A ground wire lies in the round seat of an aluminium terminal, and this screw presses it down from above.

Heights are from the terminal's underside. The seat's floor is at 4.0 and the seat is 6.5 mm wide with a half-round bottom. The arm above it has a 1/4-28 thread, complete from 15.5 to 19.4, and its top face is at 19.7. Wires measure 1.63 to 5.89 mm, and the smallest must not slip past the tip. To let a wire in, the tip is raised to 14.0, and the screw should stay in its thread. There is room up to 35.

It is driven by a flat blade about 1 mm thick at up to 4 N·m, or some 3.15 kN of thrust. The slot must stay within reach even with the tip on the floor. Dry indoor service; 100,000 a year.

The tip decides this part. A flat end as wide as the thread would jam about 2.5 mm above the round floor, and a 1.63 mm wire would lie loose under it. I dome it to a radius of 3.22 mm over a height of 2.7, so it nests in the seat's 3.25.

The screw is 16.8 long. With the tip on the floor its top is at 20.8, 1.1 above the arm, so the blade still finds the slot. Raised to 14.0, its full thread begins at 16.7 and keeps nearly three turns in the arm.

It has no head, so a plain slug of boron steel gets both ends in one cold-forming blow: the dome below, and a chamfer to 4.6 mm above. The slot is 1.1 wide and 1.6 deep. Hardening protects it at 4 N·m, the thread is rolled, and zinc plating is enough indoors.

The model, in CadQuery:

```python
"""Wire screw."""

import math

import cadquery as cq

QUARTER = 6.35
SLOT_H = 1.6
WIRE_L, WIRE_TOP_D, WIRE_SLOT_W = 16.8, 4.6, 1.1
WIRE_TIP_H = 2.7  # a dome that nests in the seat, and so closes on the smallest wire
WIRE_THREAD_TOP = WIRE_L - (QUARTER - WIRE_TOP_D) / 2


def make_wire_screw_section():
    """Half of the headless screw, its domed tip on y = 0."""
    r, top = QUARTER / 2, WIRE_TOP_D / 2
    dome_r = (r**2 + WIRE_TIP_H**2) / (2 * WIRE_TIP_H)
    half_angle = math.atan2(WIRE_TIP_H, r)
    dome_mid = (dome_r * math.sin(half_angle), dome_r * (1 - math.cos(half_angle)))
    return (
        cq.Workplane("XZ")
        .moveTo(0, 0)
        .threePointArc(dome_mid, (r, WIRE_TIP_H))
        .lineTo(r, WIRE_THREAD_TOP)
        .lineTo(top, WIRE_L)
        .lineTo(0, WIRE_L)
        .close()
    )


slot = cq.Workplane("XY", origin=(0, 0, WIRE_L)).box(2 * QUARTER, WIRE_SLOT_W, 2 * SLOT_H)
screw = make_wire_screw_section().revolve(360, (0, 0, 0), (0, 1, 0)).cut(slot)

result = screw
```
